A suction gripper has three cross rails with two cups each. One spine has to join them to the robot's adapter disc and bring them vacuum, with no hoses to snag on sheets.

The datum is the middle of the disc's face; x runs along the spine.
- The disc has M6 threads at (±40, ±13) mm and an 8.5 mm vacuum port in the middle, with an O-ring of 10 × 2 mm in a recess.
- The cross rails sit on the spine's far side at x = −310, 0 and 310 mm. Each is 40 mm wide, with a vacuum port and O-ring in its middle and two M6 screws, 13 mm off the middle both ways, on a diagonal: seen from the far side with x to the right, at the upper left and the lower right.
- A cup pulls with up to 170 N, so a cross rail with up to 340 N.
- The vacuum is 0.6 bar below the room's.

Weight counts against the robot's load. 1,000 grippers a year.

If the spine is hollow, it is its own vacuum pipe. A 40 × 30 mm profile of 6063-T6 with an 8.5 mm bore along its middle is extruded, sawn to 700 mm and drilled in a jig. It needs no long drilling.

Short holes reach the bore: one of 8 mm from the disc's side and three of 6 mm under the cross rails. The flat faces seal against the neighbours' O-rings. Both ends of the bore are tapped M10 for plugs.

Four 6.6 mm holes pass right through for the screws into the disc, and six M6 threads, 17 mm long, hold the cross rails. All lie 13 mm off the middle, which leaves more than 5 mm of metal to the bore.

The beam is weakest at the outer disc screws. There 340 N on a 270 mm lever bends about 4,000 mm³ with 23 MPa, and the end gives about 0.4 mm.

The part in build123d (millimetres):

```python
"""Gripper beam."""

import math
from functools import cache
from typing import NamedTuple
from build123d import *

X, Y, Z = Vector(1, 0, 0), Vector(0, 1, 0), Vector(0, 0, 1)
LEAD_IN = 0.5
PITCH = {3: 0.5, 4: 0.7, 5: 0.8, 6: 1, 8: 1.25, 10: 1.5, 12: 1.75, 16: 2, 20: 2.5, 24: 3}
TAP_DRILL = {3: 2.5, 4: 3.3, 5: 4.2, 6: 5, 8: 6.8, 10: 8.5, 12: 10.2, 16: 14, 20: 17.5, 24: 21}
CLEAR = {3: 3.4, 4: 4.5, 5: 5.5, 6: 6.6, 8: 9, 10: 11, 12: 13.5, 16: 17.5, 20: 22, 24: 26}


class Seat(NamedTuple):
    """A round machined face or bore. at: the middle of its floor; out: toward the tool; core: what is already open."""

    at: Vector
    out: Vector
    d: float
    height: float
    core: float = 0
    lead_in: float = 0  # the height of the chamfered mouth, if it has one
    chamfer: float = LEAD_IN


class Pad(NamedTuple):
    """A flat machined face, length along the x of facing(at, out)."""

    at: Vector
    out: Vector
    length: float
    width: float
    height: float


class Drilled(NamedTuple):
    """A drilled hole. at: its mouth; depth: of the full diameter; tap, thread: size and length of its thread."""

    at: Vector
    out: Vector
    d: float
    depth: float
    tap: int = 0
    thread: float = 0
    reamed: bool = False
    pitch: float = 0  # if it isn't the coarse one


def tapped(at, out, size, thread, pitch=0):
    return Drilled(Vector(at), out, size - pitch if pitch else TAP_DRILL[size], thread + math.ceil(3 * (pitch or PITCH[size])), size, thread, pitch=pitch)


def facing(at, out, x_dir=None):
    """The plane through at whose normal is out."""
    out = Vector(out).normalized()
    x_dir = Vector(x_dir) if x_dir is not None else Y if abs(out.X) > 0.9 else X
    return Plane(origin=at, x_dir=x_dir - out * x_dir.dot(out), z_dir=out)


def outline(plane, corners):
    """A polygon; a third number rounds that corner."""
    with BuildSketch(plane) as sketch:
        flat = [c[:2] for c in corners]
        anticlockwise = sum(a[0] * b[1] - a[1] * b[0] for a, b in zip(flat, flat[1:] + flat[:1])) > 0
        Polygon(*(flat if anticlockwise else flat[::-1]), align=None)
        for u, v, radius in (c for c in corners if len(c) == 3):
            fillet(sketch.vertices().sort_by_distance((u, v, 0))[0], radius)
    return sketch.sketch


def circle(plane, d, bore=0, flat=0):
    """A disc or ring; flat: the distance of a driving flat from the axis, toward +x."""
    with BuildSketch(plane) as sketch:
        Circle(d / 2)
        if bore:
            Circle(bore / 2, mode=Mode.SUBTRACT)
        if flat:
            with Locations((flat + d / 2, 0)):
                Rectangle(d, d, mode=Mode.SUBTRACT)
    return sketch.sketch


def oblong(plane, u0, u1, v0, v1, radius=0):
    return outline(plane, [(u, v, radius) if radius else (u, v) for u, v in ((u0, v0), (u1, v0), (u1, v1), (u0, v1))])


def boss(plane, d, start, end, mode=Mode.ADD, bore=0, flat=0):
    """A cylinder along the plane's normal."""
    extrude(circle(plane.offset(start), d, bore, flat), end - start, dir=plane.z_dir, mode=mode)


def turned(profile, plane=Plane.XY, mode=Mode.ADD):
    """Revolves (radius, height) corners about the plane's normal."""
    section = Plane(origin=plane.origin, x_dir=plane.x_dir, z_dir=-plane.y_dir)
    revolve(outline(section, profile), Axis(plane.origin, plane.z_dir), mode=mode)


@cache
def cut_shape(kind, *sizes):
    """What a seat, pad or hole takes away, about its own origin."""
    cut = kind(None, None, *sizes)
    with BuildPart() as tool:
        if kind is Drilled:
            r = cut.d / 2
            mouth = [(r, -cut.thread), (cut.tap / 2, -cut.thread), (cut.tap / 2, 1)] if cut.tap else [(r, 1)]
            turned([(0, -cut.depth - 0.3 * cut.d), (r, -cut.depth), *mouth, (0, 1)])
        elif kind is Pad:
            extrude(oblong(Plane.XY, -cut.length / 2, cut.length / 2, -cut.width / 2, cut.width / 2, 10), cut.height)
        elif kind is Seat and cut.lead_in:
            r = cut.d / 2
            turned([(0, 0), (r, 0), (r, cut.lead_in - cut.chamfer), (r + cut.chamfer + LEAD_IN, cut.lead_in + LEAD_IN), (0, cut.lead_in + LEAD_IN)])
        else:
            boss(Plane.XY, cut.d, 0, cut.height)
    return tool.part


def machine(cuts):
    """Takes the listed seats, faces and holes out of the part."""
    add([facing(cut.at, cut.out) * cut_shape(type(cut), *cut[2:]) for cut in cuts], clean=False, mode=Mode.SUBTRACT)


RAIL_W, RAIL_H, RAIL_CORNER, RAIL_BORE = 40, 30, 2, 8.5  # the rails' bores carry the vacuum
BEAM_L = 700
CROSS_AT = (-310, 0, 310)
RAIL_SCREWS, BEAM_SCREWS = [(-13, -13), (13, 13)], [(x, y) for x in (-40, 40) for y in (-13, 13)]


def rail_ends(length):
    return [Drilled(Vector(s * length / 2, 0, RAIL_H / 2), X * s, RAIL_BORE, 18, 10, 13) for s in (1, -1)]


BEAM_CUTS = [
    *rail_ends(BEAM_L), Drilled(Vector(0, 0, 0), -Z, 8, 14), *(Drilled(Vector(x, y, RAIL_H), Z, CLEAR[6], RAIL_H) for x, y in BEAM_SCREWS),
    *(Drilled(Vector(x, 0, RAIL_H), Z, 6, 14) for x in CROSS_AT), *(tapped((at - y, x, RAIL_H), Z, 6, 17) for at in CROSS_AT for x, y in RAIL_SCREWS),
]
length = BEAM_L
cuts = BEAM_CUTS

with BuildPart() as rail:
    with BuildSketch(Plane.YZ), Locations((0, RAIL_H / 2)):
        RectangleRounded(RAIL_W, RAIL_H, RAIL_CORNER)
        Circle(RAIL_BORE / 2, mode=Mode.SUBTRACT)
    extrude(amount=length / 2, both=True)
    machine(cuts)

result = rail.part
```
